Floor of a 60 kg benchtop instrument, 506 deep. Datum: middle of the front edge, x rearward, y to the right as seen from the front, underside z = 0, mm.
- Rubber feet, M4 from below: x 50, 454; y ±302.
- Deck posts (17 kg), M5: x 43, 323; y −54, 176.
- Modules, M4 from below: supply 388 ± 50, −185 ± 95; compressor 168 ± 85, −195 ± 65; computer 208 ± 85, 253 ± 40.
- Air duct, M4: 305.8 ± 135, 61 ± 84.
- Docking bar, M4 from below: x 98, 328; y 316.
- End panels, M4: x 18, 488; y 0, ±250. Their side flanges fill the first 28 and last 61.
- Hood, inner width 657: M3 from outside at x 66, 201, 364; z 12.
- Earth points: (470, −265), (438, 270), (398, 270).
- Air inlets: 80 cm² within x 31–149, y −21 to 143; 75 cm² elsewhere.
- 80 a year.

Nearly every neighbour is a screw through the floor, so this is one laser-cut sheet with two bends. I use 1.9 mm galvanised steel: the zinc protects the cut floor without paint and conducts for the earth points.

Each of the two short sides turns up into a flange, 19.9 mm high overall. It stiffens the floor between the feet and takes the hood's three screws. The flanges stop 40 mm from the front and 62 mm from the rear, clear of the end panels' own flanges.

Feet, docking bar and hood are screwed from outside, where no hand can hold a nut, so their holes are sized for pressed-in nuts: 5.4 mm for M4 and 4.2 mm for M3. The earth points are 3.99 mm holes for pressed-in studs. The rest are clearance holes.

Air enters by slots 4 mm wide at 7 mm pitch: 23 of 105 mm open 96 cm² in the marked area, and 11 of 200 mm open 88 cm² beside it.

The model, in FreeCAD:

```python
"""Chassis. The brief's datum lies at (-622, 115, 18) here, and its x runs toward -x; y and z run the same way."""

import FreeCAD as App
import Part
from FreeCAD import Vector

CLEAR = {2: 2.4, 2.5: 2.9, 3: 3.4, 4: 4.5, 5: 5.5, 6: 6.6}
CLINCH = {3: (4.2, 6.3, 1.5), 4: (5.4, 7.9, 2)}  # self-clinching nuts: hole, body and its height
STUD_HOLE = 3.99


def grid(x, y, dx, dy):
    """The corners of a rectangle about (x, y); two points where one side is 0."""
    return sorted({(x + i * dx / 2, y + j * dy / 2) for i in (-1, 1) for j in (-1, 1)})


DOCK_BAR_SCREWS = grid(-835, 431, 230, 0)
CASE_X, CASE_Y, CASE_Z = (-1128, -622), (-215, 445), (18, 556)
CASE_MID = sum(CASE_Y) / 2
HOOD_T, PAN_T, CASE_BEND = 1.52, 1.9, 2
CASE_FLOOR = CASE_Z[0] + PAN_T
SILL_SCREWS = [(-986, 30), (-823, 30), (-688, 30)]
PAN_SCREWS = [CASE_MID + 250 * k for k in (-1, 0, 1)]
FEET = grid(-874, CASE_MID, 404, 604)
FANS = {"Fan": ((CASE_MID, 330), 25), "Cycler fan": ((176, 88), 38)}
GRILLE_W, GRILLE_PITCH, CASE_GRILLE = 4, 7, (-810, 45)  # each fan draws through a grille of its own in the floor
NEST_AT = (-700, 176)
DECK_AT = (-795, 176)
DECK_POSTS = grid(-805, DECK_AT[1], 280, 230)
EARTH_STUDS = {"inlet": (-1092, -150), "rear": (-1060, 385), "hood": (-1020, 385)}
MODULES = {"Instrument supply": ((-1010, -70), (130, 220, 65)), "Pump module": ((-790, -80), (200, 160, 150)), "Computer": ((-830, 368), (200, 110, 180))}
CYCLER_X = (-771, -635)
GASKET_T = 6
GASKET_SQUEEZE = 2
AIR_DUCT_X = (CASE_X[0] + PAN_T + FANS["Cycler fan"][1] + GASKET_T - GASKET_SQUEEZE, CYCLER_X[0] - 0.5)
AIR_DUCT_W = 144
AIR_DUCT_SCREWS = grid(sum(AIR_DUCT_X) / 2, NEST_AT[1], 270, AIR_DUCT_W + 24)


def on_z(z, points):
    return [(Vector(x, y, z), Vector(0, 0, 1)) for x, y in points]


def on_y(y, points, way=1):
    return [(Vector(x, y, z), Vector(0, way, 0)) for x, z in points]


def bore(places, d, depth):
    return [Part.makeCylinder(d / 2, depth, point, -outward) for point, outward in places]


def block(x, y, z):
    return Part.makeBox(x[1] - x[0], y[1] - y[0], z[1] - z[0], Vector(x[0], y[0], z[0]))


def slots(points, length, width, start, end):
    a, r = (length - width) / 2, width / 2
    solids = []
    for x, y in points:
        p1, p2 = Vector(x - a, y - r, start), Vector(x + a, y - r, start)
        p3, p4 = Vector(x + a, y + r, start), Vector(x - a, y + r, start)
        edges = [
            Part.LineSegment(p1, p2),
            Part.Arc(p2, Vector(x + a + r, y, start), p3),
            Part.LineSegment(p3, p4),
            Part.Arc(p4, Vector(x - a - r, y, start), p1),
        ]
        wire = Part.Wire([e.toShape() for e in edges])
        solids.append(Part.Face(wire).extrude(Vector(0, 0, end - start)))
    return solids


def flange(start, end, normal, t, radius, length):
    """A bend and its leg on a sheet's edge from start to end, on the face toward which it folds; the sheet lies to the left."""
    along = end - start
    hinge = start + normal * radius
    root = Part.Face(Part.makePolygon([start, start - normal * t, end - normal * t, end, start]))
    bend = root.revolve(hinge, -along, 90)
    leg = root.rotated(hinge, -along, 90).extrude(normal * length)
    return [bend, leg]


CASE_INNER_Y = (CASE_Y[0] + HOOD_T, CASE_Y[1] - HOOD_T)
PAN_INSET = PAN_T + CASE_BEND
PAN_FEET = {"front": [(CASE_X[1] - 18, y) for y in PAN_SCREWS], "rear": [(CASE_X[0] + 18, y) for y in PAN_SCREWS]}


def both_sides(points, inset=0):
    return on_y(CASE_Y[0] + inset, points, -1) + on_y(CASE_Y[1] - inset, points)


def module_holes(name):
    at, size = MODULES[name]
    return grid(*at, size[0] - 30, size[1] - 30)


sides, sill = (CASE_INNER_Y[0] + PAN_INSET, CASE_INNER_Y[1] - PAN_INSET), (CASE_X[0] + 62, CASE_X[1] - 40)
up = Vector(0, 0, 1)
chassis = block(CASE_X, sides, (CASE_Z[0], CASE_FLOOR))
flanges = flange(Vector(sill[0], sides[0], CASE_FLOOR), Vector(sill[1], sides[0], CASE_FLOOR), up, PAN_T, CASE_BEND, 16)
flanges += flange(Vector(sill[1], sides[1], CASE_FLOOR), Vector(sill[0], sides[1], CASE_FLOOR), up, PAN_T, CASE_BEND, 16)
chassis = chassis.multiFuse(flanges).removeSplitter()

cuts = slots([(NEST_AT[0] - 12, NEST_AT[1] + GRILLE_PITCH * k) for k in range(-11, 12)], 105, GRILLE_W, CASE_Z[0], CASE_FLOOR)
cuts += slots([(CASE_GRILLE[0], CASE_GRILLE[1] + GRILLE_PITCH * k) for k in range(-5, 6)], 200, GRILLE_W, CASE_Z[0], CASE_FLOOR)
cuts += bore(both_sides(SILL_SCREWS, HOOD_T), CLINCH[3][0], PAN_T)
cuts += bore(on_z(CASE_FLOOR, FEET + DOCK_BAR_SCREWS), CLINCH[4][0], PAN_T)
cuts += bore(on_z(CASE_FLOOR, EARTH_STUDS.values()), STUD_HOLE, PAN_T)
cuts += bore(on_z(CASE_FLOOR, DECK_POSTS), CLEAR[5], PAN_T)
cuts += bore(on_z(CASE_FLOOR, PAN_FEET["front"] + PAN_FEET["rear"] + AIR_DUCT_SCREWS + [p for name in MODULES for p in module_holes(name)]), CLEAR[4], PAN_T)

result = chassis.cut(cuts)
Part.show(result)
```
